Until a frameless motor is bolted into its machine, its magnet rotor wants to snap against the stator. Two of these parts, on opposite sides, hold it centred. They are set on a centring tool, removed by hand after fitting, and used again. 1,200 a year.

z = 0 is the stator's rear face; angles run from the power cable.
- Stator: M5 threads 10 deep at radius 110, every 30° from 15°. Outside radius 114.9, which enters a close housing bore.
- Rotor: end face at z = -19.5, from radius 70 to 80, with M5 threads 10 deep at radius 75, every 15° from 0°. Magnets begin 0.5 below that face.
- Stator bore: radius 85.
- Cables: 17 across at 0° and 5.5 across at -12°, both at radius 95.
- The shaft must be able to enter the rotor's bore, radius 70, with the parts in place.
- Sideways pull: 700 N in all.

Steel would be snatched by the magnets as a fitter takes it off, so I use aluminium 6061-T6, milled from bar. Both seats and the screw holes are cut in one set-up, which keeps the 19.5 mm step between the seats true.

The plate is 18 thick and lies on the stator. A foot reaches down to the rotor and ends at radius 83, clear of the stator's bore. The inner edge follows radius 70.5. At radius 70 it would leave the shaft no clearance: M5 screws in 5.3 holes let the clamp sit 0.15 mm too far in, where the shaft would strike it. The extra 0.5 mm keeps 0.35 mm clear even then, and leaves 0.8 mm of wall beside the rotor screws' counterbores. At 127 wide, the clamp stays well clear of the cables.

Two M5 screws go into each ring. Friction holds the centring: four rotor screws at 3 kN, with 0.15, resist 1.8 kN against 700 N. The stator's holes lie close to the rim, where a standard head's counterbore would break through. Small 7 mm heads in 7.4 counterbores leave 0.8 mm of wall.

The part in FreeCAD (millimetres):

```python
"""Installation clamp. Holds the rotor centred until both rings are in the machine. z = 0 lies on the stator; the foot reaches down to the rotor."""

import math

import FreeCAD as App
import Part
from FreeCAD import Vector

FRAME_D, JACKET_L = 230, 110
STATOR_PCD = 220
STATOR_FIRST = 15
ROTOR_BORE = 140
ROTOR_L = 71
ROTOR_HOLES, ROTOR_PCD = 24, 150  # the same again in the rear face
CLAMP_R, CLAMP_W, CLAMP_T, CLAMP_END_OFFSET = 114.5, 127, 18, 5.5
FOOT_R = 83
SHAFT_GAP = 0.5  # the screws' play can take 0.15 of it
CLEAR_D, COUNTERBORE_D, COUNTERBORE_L = 5.3, 7.4, 5.5
MIDDLE = JACKET_L / 2
ROTOR_Z = MIDDLE - ROTOR_L / 2


def polar(radius, angle):
    return radius * math.cos(math.radians(angle)), radius * math.sin(math.radians(angle))


CLAMP_STATOR_HOLES = [polar(STATOR_PCD / 2, 90 + side * STATOR_FIRST) for side in (-1, 1)]
CLAMP_ROTOR_HOLES = [polar(ROTOR_PCD / 2, 90 + side * 2 * 360 / ROTOR_HOLES) for side in (-1, 1)]


def ring_piece(radius, z, height):
    """A piece of a ring on +Y, with parallel sides and its tips cut back at 45 degrees."""
    base = Vector(0, 0, z)
    ring = Part.makeCylinder(radius, height, base).cut(
        Part.makeCylinder(ROTOR_BORE / 2 + SHAFT_GAP, height, base)
    )
    x = CLAMP_W / 2
    low = -CLAMP_END_OFFSET * math.sqrt(2)
    outline = Part.makePolygon([
        Vector(0, low, z),
        Vector(x, low + x, z),
        Vector(x, FRAME_D / 2, z),
        Vector(-x, FRAME_D / 2, z),
        Vector(-x, low + x, z),
        Vector(0, low, z),
    ])
    return ring.common(Part.Face(outline).extrude(Vector(0, 0, height)))


clamp = ring_piece(CLAMP_R, 0, CLAMP_T)
foot = ring_piece(FOOT_R, -ROTOR_Z, ROTOR_Z)
clamp = clamp.fuse(foot).removeSplitter()

for x, y in CLAMP_STATOR_HOLES + CLAMP_ROTOR_HOLES:
    clamp = clamp.cut(Part.makeCylinder(CLEAR_D / 2, ROTOR_Z + CLAMP_T, Vector(x, y, -ROTOR_Z)))
    clamp = clamp.cut(Part.makeCylinder(COUNTERBORE_D / 2, COUNTERBORE_L, Vector(x, y, CLAMP_T - COUNTERBORE_L)))

result = clamp
Part.show(result)
```
